- First gear of a toy tank's drive, 20:1, fixed to the motor's shaft.
- Datum: shaft axis and motor face. The shaft is plain, 2 mm, and ends 7.0 from the face; a pilot collar stands 1.0 high round it.
- It drives a nylon wheel with 20 straight teeth, module 0.5, 20 degrees, 11 mm across the tips. The wheel's axis crosses 7.6 from the shaft's, 18.2 from the motor face.
- Another gear's flat side turns 4.0 from the shaft's axis, and the worm must never touch it.
- The motor's mounting plate, 2.2 thick, lies on the motor face. It is put on after the worm, so its 6.6 hole, round the shaft's axis, must pass over the worm.
- 3,550 rpm free; 0.39 mN·m rated, 1.5 stalled.
- No lubrication can be counted on. 20,000 a year.

Twenty to one on a 20-tooth wheel means one start. A 6 mm outside diameter gives a 5 mm pitch diameter, which meshes at 7.6 mm with 0.1 mm to spare and leaves 1.0 mm to the gear beside it. The mounting plate's hole passes over it with 0.3 mm all round.

The length follows from reach. The worm starts 0.4 mm above the pilot, and the wheel's teeth meet it up to 3.0 mm beyond the wheel's axis. At 20 mm it ends 3.2 mm beyond.

The hexagonal bore, 1.9 mm across the flats, grips the plain shaft. It is 5.6 mm deep, so the shaft bottoms in it and sets the height. From the other end a 1.8 mm core, 11.5 mm deep, evens out the wall so that it doesn't sink or warp. A plain 2 mm hub takes the gate.

Acetal runs dry against nylon. The thread is moulded in a cavity split along the axis, so nothing has to be unscrewed from it.

CAD program (FreeCAD, mm):

```python
"""Worm. z = 0 is its hub end, 1.4 from the motor face, and +Z points away from the motor.

One start, right-handed; beyond the plain hub the groove crosses +X at every whole lead from z = 0.
"""

import FreeCAD as App
import Part
from FreeCAD import Vector
from math import cos, pi, radians, sin, tan

DRAFT = 0.5
PLAY = 0.1
SHAFT_D = 2
LEAD_IN = 0.3
PRESS_D, PRESS_AF = 1.95, 1.9  # a round bore grips a knurl, a hexagonal one plain wire
MODULE = 0.5
PRESSURE_ANGLE = 20
THINNING = 0.05
WORM_D, WORM_HUB_D, WORM_HUB_L = 6, 5.9, 2
WORM_L, WORM_CORE_D, WORM_CORE_L = 20, 1.8, 11.5
WORM_LEAD, WORM_PITCH_D = pi * MODULE, WORM_D - 2 * MODULE
WORM_GAP = 0.4
PILOT_H = 1
MOTOR_SHAFT_L = 7
WORM_BORE_L = MOTOR_SHAFT_L - PILOT_H - WORM_GAP  # the shaft bottoms in it


def xz_face(points):
    """A face in the XZ plane with its corners at the (x, z) points."""
    corners = [Vector(x, 0, z) for x, z in points]
    return Part.Face(Part.makePolygon(corners + corners[:1]))


def press_bore(length, through=True, knurled=False):
    """The bore that grips a 2 mm shaft, from z = 0, with its lead-ins.

    For plain wire it is a hexagon: its six flats are crush ribs that yield into the corners, so the hub isn't overstrained.
    """
    r, mouth = (PRESS_D if knurled else PRESS_AF - PLAY) / 2, SHAFT_D / 2 + LEAD_IN / 2
    far = [(r, length - LEAD_IN), (mouth, length)] if through else [(r, length)]
    profile = xz_face([(0, 0), (mouth, 0), (r, LEAD_IN), *far, (0, length)])
    bore = profile.revolve(Vector(0, 0, 0), Vector(0, 0, 1), 360)
    if not knurled:
        corner_r = PRESS_AF / 2 / cos(radians(30))
        corners = [Vector(corner_r * cos(radians(60 * i)), corner_r * sin(radians(60 * i)), 0) for i in range(6)]
        hexagon = Part.Face(Part.makePolygon(corners + corners[:1]))
        bore = bore.fuse(hexagon.extrude(Vector(0, 0, length))).removeSplitter()
    return bore


pitch_r, slope = WORM_PITCH_D / 2, tan(radians(PRESSURE_ANGLE))
half = (WORM_LEAD / 2 + THINNING) / 2
depths = (-1.25 * MODULE, 1.25 * MODULE)
profile = xz_face(
    [(pitch_r + d, -half - d * slope) for d in depths] + [(pitch_r + d, half + d * slope) for d in depths[::-1]]
)
helix = Part.Wire(Part.makeHelix(WORM_LEAD, WORM_LEAD, pitch_r).Edges)
groove = helix.makePipeShell([profile.OuterWire], True, True)

worm = Part.makeCylinder(WORM_D / 2, WORM_L - WORM_HUB_L, Vector(0, 0, WORM_HUB_L))
worm.rotate(Vector(0, 0, 0), Vector(0, 0, 1), 45)
for turn in range(int(WORM_L / WORM_LEAD) + 1):
    worm = worm.cut(groove.translated(Vector(0, 0, turn * WORM_LEAD)))
worm = worm.fuse(Part.makeCylinder(WORM_HUB_D / 2, WORM_HUB_L)).removeSplitter()
worm = worm.cut(press_bore(WORM_BORE_L, through=False))
core_r = WORM_CORE_D / 2
core = Part.makeCone(
    core_r, core_r - WORM_CORE_L * tan(radians(DRAFT)), WORM_CORE_L, Vector(0, 0, WORM_L), Vector(0, 0, -1)
)
worm = worm.cut(core)

result = worm.removeSplitter()
Part.show(result)
```
